Inside a laser's water-filled pump chamber, each end of an elliptical mirror tube must be closed so that lamp light returns to the rod and does not strike the acrylic wall. The tube's opening is 38 mm wide and 33.5 mm high. Measured from its centre, two 15 mm quartz tubes pass through at ±9 mm across, and cooling water must pass at ±13 mm up and down, where the wall has 4 mm holes. Only 2 mm is free between mirror tube and wall. The cavity is 48.4 mm wide with 6.5 mm upright corner radii; its floor is 20 mm below centre and its ceiling 22.4 mm above. The water is deionised. Two go in each machine, 24 a year.

Gold reflects the pump light well and does not tarnish in water, so the part is a gilded sheet. Brass polishes easily and takes the nickel under the gold. It is laser-cut, which suits a flat plate with four holes.

At 1.5 mm the sheet leaves 0.5 mm in the 2 mm gap. It is 40 mm wide and overlaps the opening by 1 mm at each side. The cavity's corner radii forbid much more: at 20 mm from the centre the corner would clear a square-edged back by under 0.1 mm, and at 21 mm they would collide. Even at 20 mm a square-edged sheet may jam: both ends together would have 0.16 mm to spare, and a mirror tube 0.1 mm too long in a cavity 0.1 mm too short takes 0.2 mm. So the two upright edges of the sheet's back are chamfered by 0.5 mm before gilding, which leaves about 0.25 mm at each end. The sheet goes in with these chamfers toward the wall. Its height is also 40 mm, so it stands on the cavity's floor.

The quartz tubes pass through 15.25 mm holes and keep the sheet in place. A web of 2.75 mm remains between them. Two 4 mm holes continue the water's way through the wall.

CAD program (build123d, mm):

```python
"""End reflector, drawn lying flat: x runs across, y up, and z = 0 is the face on the mirror tube."""

from build123d import *

X, Y, Z = Vector(1, 0, 0), Vector(0, 1, 0), Vector(0, 0, 1)
CUT = Mode.SUBTRACT


def grid(us, vs):
    """All pairs; a single number stands for plus and minus itself."""
    both = lambda v: (-v, v) if isinstance(v, (int, float)) else v
    return [(u, v) for u in both(us) for v in both(vs)]


SKIN = 1.5
FOCUS, ELLIPSE_A = 9, 19
REFLECTOR = (92, 48, 20)
FLOW_HOLE = 15.25
BYPASS = grid([0], 13)
BACK_CHAMFER = 0.5  # clears the cavity's corner radii


def at(x=0, y=0, z=0, way=Z, across=None):
    """A place whose z points along way and whose x points across."""
    way = Vector(way)
    return Plane((x, y, z), x_dir=across or (Y if abs(way.X) > 0.99 else X - way * way.X), z_dir=way).location


def top(z, spots, way=1):
    """Places on a level face."""
    return [at(u, v, z, Z * way) for u, v in spots]


def block(xs, ys, zs, mode=Mode.ADD, r=0, along=Axis.Z):
    """A box; each size is (from, to) or a width about zero."""
    spans = [(-v / 2, v / 2) if isinstance(v, (int, float)) else sorted(v) for v in (xs, ys, zs)]
    box = Solid.make_box(*(b - a for a, b in spans), Plane(tuple(a for a, _ in spans)))
    add(box.fillet(r, box.edges().filter_by(along)) if r else box, mode=mode)


def rod(d, zs, places=(Location(),), mode=Mode.ADD):
    with Locations(*[p * Pos(0, 0, sum(zs) / 2) for p in places]):
        Cylinder(d / 2, abs(zs[1] - zs[0]), mode=mode)


def pierce(d, spots, t=25):
    """Holes through sheet that lies at z = 0."""
    rod(d, (-t, t), top(0, spots), CUT)


FOCI = grid(FOCUS, [0])

with BuildPart() as part:
    block(2 * ELLIPSE_A + 2, 2 * REFLECTOR[2], (0, SKIN), r=1)
    # The two upright edges of the back are cut off at 45 degrees
    slopes = [at(way * (ELLIPSE_A + 1 - BACK_CHAMFER / 2), 0, SKIN - BACK_CHAMFER / 2, (X * way + Z).normalized()) for way in (-1, 1)]
    with Locations(*[slope * Pos(0, 0, 1) for slope in slopes]):
        Box(2, 2 * REFLECTOR[2] + 2, 2, mode=CUT)
    pierce(FLOW_HOLE, FOCI)
    pierce(4, BYPASS)

result = part.part
```
